- Handle on the drawers and the flap of a dressing table; the user sits and pulls with two or three fingers from below.
- Mounted on a flat front 15 mm thick and 267 mm wide. Datum: the handle's underside, at its middle. On a drawer the front reaches 52 mm below the datum and 36 mm above it.
- The front has two screw holes 33 mm to each side and 6.5 mm above the datum. The screws, 3 mm thick, come from behind and stand 10 mm out of the front.
- Pull: up to 20 N, many times a day.
- It may stand out at most 30 mm, since the table's depth is limited.
- Hand cream and damp fingers; no sharp tips at knee height.
- 1,200 a year.

Fingers need something to hook behind, while the screws need solid wood. I separate the two along the length. The pull is a slim teak lens, 145 mm long, 17 mm high and 21 mm deep, with a hollow only in the middle of its underside: 48 mm long, 9 mm high and 16 mm deep, behind a front lip.

At the screws, 33 mm out, the wood is still 16 mm deep, so an 11 mm pilot hole leaves 5 mm over the point, and the hollow stays about 10 mm away.

The back is flat and seats on the front above and beside the hollow. The upper side is one curved surface that a ball cutter can follow, and the hollow's inner edge is rounded by 2.3 mm. The tips are blunt, as thin points would chip and scratch. Oil finishes it and can be renewed.

The model, in FreeCAD:

```python
"""Pull. A quarter of a blunt spindle on a round-edged underside: back on z = 0, underside on y = 0."""

import math

import FreeCAD as App
import Part
from FreeCAD import Vector

PULL_L, PULL_H, PULL_OUT, PULL_TIP, PULL_EDGE = 145, 17, 21, 2, 1.5
GRIP_L, GRIP_H, GRIP_W, GRIP_R = 48, 9, 16, 2.3  # finger hollow
PULL_SCREWS = [(-33, 6.5), (33, 6.5)]
HOLE_D, HOLE_DEPTH = 2.1, 11

X_AXIS = Vector(1, 0, 0)

grip_radius = (GRIP_L**2 / 4 + GRIP_H**2) / (2 * GRIP_H)
hollow = Part.makeCylinder(grip_radius, GRIP_W, Vector(0, GRIP_H - grip_radius, 0))
hollow = hollow.makeFillet(
    GRIP_R, [e for e in hollow.Edges if e.CenterOfMass.z > GRIP_W - 1e-4]
)

# the long arc runs through the corners at PULL_TIP, which are then rounded
crown = PULL_H - PULL_TIP
rise = crown - PULL_TIP
arc_radius = (PULL_L**2 / 4 + rise**2) / (2 * rise)
arc_y = crown - arc_radius

# centre of the corner round, and the direction in which it meets the long arc
tip_x = PULL_L / 2 - PULL_TIP
tip_y = arc_y + math.sqrt((arc_radius - PULL_TIP) ** 2 - tip_x**2)
tip_angle = math.atan2(tip_y - arc_y, tip_x)


def tip_point(angle, side):
    """Point on the corner round, on the right (side = 1) or the left (side = -1)."""
    return Vector(
        side * (tip_x + PULL_TIP * math.cos(angle)),
        tip_y + PULL_TIP * math.sin(angle),
        0,
    )


right = [tip_point(a, 1) for a in (0, tip_angle / 2, tip_angle)]
left = [tip_point(a, -1) for a in (tip_angle, tip_angle / 2, 0)]
corner_left = Vector(-PULL_L / 2, 0, 0)
corner_right = Vector(PULL_L / 2, 0, 0)

profile = Part.Face(
    Part.Wire(
        [
            Part.LineSegment(left[2], corner_left).toShape(),
            Part.LineSegment(corner_left, corner_right).toShape(),
            Part.LineSegment(corner_right, right[0]).toShape(),
            Part.Arc(*right).toShape(),
            Part.Arc(right[2], Vector(0, crown, 0), left[0]).toShape(),
            Part.Arc(*left).toShape(),
        ]
    )
)

spindle = profile.translated(Vector(0, PULL_TIP, 0)).revolve(
    Vector(0, PULL_TIP, 0), X_AXIS, 90
)
underside = profile.rotated(Vector(0, 0, 0), X_AXIS, 90).extrude(Vector(0, PULL_TIP, 0))
pull = spindle.fuse(underside).removeSplitter()
pull = pull.makeFillet(
    PULL_EDGE,
    [e for e in pull.Edges if e.CenterOfMass.y < 1e-4 and e.CenterOfMass.z > 1e-4],
)

stretch = App.Matrix()
stretch.scale(1, 1, PULL_OUT / (PULL_H - PULL_TIP))
pull = pull.transformGeometry(stretch)

holes = [Part.makeCylinder(HOLE_D / 2, HOLE_DEPTH, Vector(x, y, 0)) for x, y in PULL_SCREWS]

result = pull.cut(hollow)
for hole in holes:
    result = result.cut(hole)

Part.show(result)
```
